On our tracked mower, clippings and mud get up through the gap between the chassis tub and each track frame. We need a cover for that gap, one a side, 600 a year. It carries only what falls on it.

Take x from the track frame's front end and y from the machine's middle.
- The frame is 941 mm long. Its inner wall is at y = 435, with a 9 mm outside radius at its top edge, and its flat top is level with the tub's underside.
- The tub's side is at y = 356, with a 9 mm outside radius at its bottom edge.
- Two cross beams, 60 mm wide, join them at x = 198 and 688, with their tops at the same level.
- A sliding tension fork works on the frame's top from the front to x = 433; its nearest face is at y = 454.
- An upright bearing plate, y = 430 to 435, passes through this level from x = 756 to 928.

The cover is exposed to wet grass and stones.

All the surfaces it can rest on are level, so the cover is a flat strip with no folds: 2 mm S235, laser cut, welded to the frame, both cross beams and the tub, then coated.

It runs the frame's full 941 mm. Its inner edge is at y = 354, tucked into the tub's bottom radius, where the gap is about 1 mm. Its outer edge is at y = 451, so it reaches 16 mm over the frame, rests on the flat top for the last 7 mm of that, beyond the frame's radius, and stays 3 mm clear of the sliding fork.

The upright bearing plate would cut through that lap. From x = 751 to the rear end the strip therefore steps in to y = 428, 2 mm clear of the plate. This leaves a narrow slot beside the plate, which I accept, as it lets the plate be set against its bearing housing. Corners have a 3 mm radius.

Behind the step the strip is off the frame. Held only ahead of it, the last 190 mm would ring at about 34 to 46 Hz, and the flail rotor turns at 43 Hz, so this tongue could crack at the step. Two 20 mm welds, laid from above across the 1 mm gap, therefore join its inner edge to the tub at x = 830 and 920. Even if they only hinge that edge, the tongue can do no more than twist, over at most the 223 mm behind the rear cross beam. With shear waves in steel at 3,190,000 mm/s, that gives 3,190,000 x 2 / (4 x 223 x 74) = 97 Hz, over twice the rotor's 43 Hz.

CAD program (CadQuery, mm):

```python
"""Apron, as it lies on the machine's right.

x = 0 is 438 mm behind the track frame's front end, y = 0 is the machine's middle, and z = 0 is the frame's top.
"""

import cadquery as cq

TUB_HALF = 356
APRON_T = 2
TRACK_Y = 500
FRAME_HALF = 65
FRAME_FRONT = -438
FRAME_REAR = 503
FORK_Y = 41
FORK_T = 5
SADDLE_T = 5
SADDLE_X = (318, 490)

inner, outer, notch, step = TUB_HALF - 2, TRACK_Y - FORK_Y - FORK_T - 3, TRACK_Y - FRAME_HALF - SADDLE_T - 2, SADDLE_X[0] - 5

# closes the gap between tub and track frame; behind the step its inner edge is welded to the tub, at x = 392 and 482
apron = (
    cq.Workplane("XY")
    .polyline([(FRAME_FRONT, inner), (FRAME_REAR, inner), (FRAME_REAR, notch), (step, notch), (step, outer), (FRAME_FRONT, outer)])
    .close()
    .extrude(APRON_T)
    .edges("|Z")
    .fillet(3)
)

result = apron
```
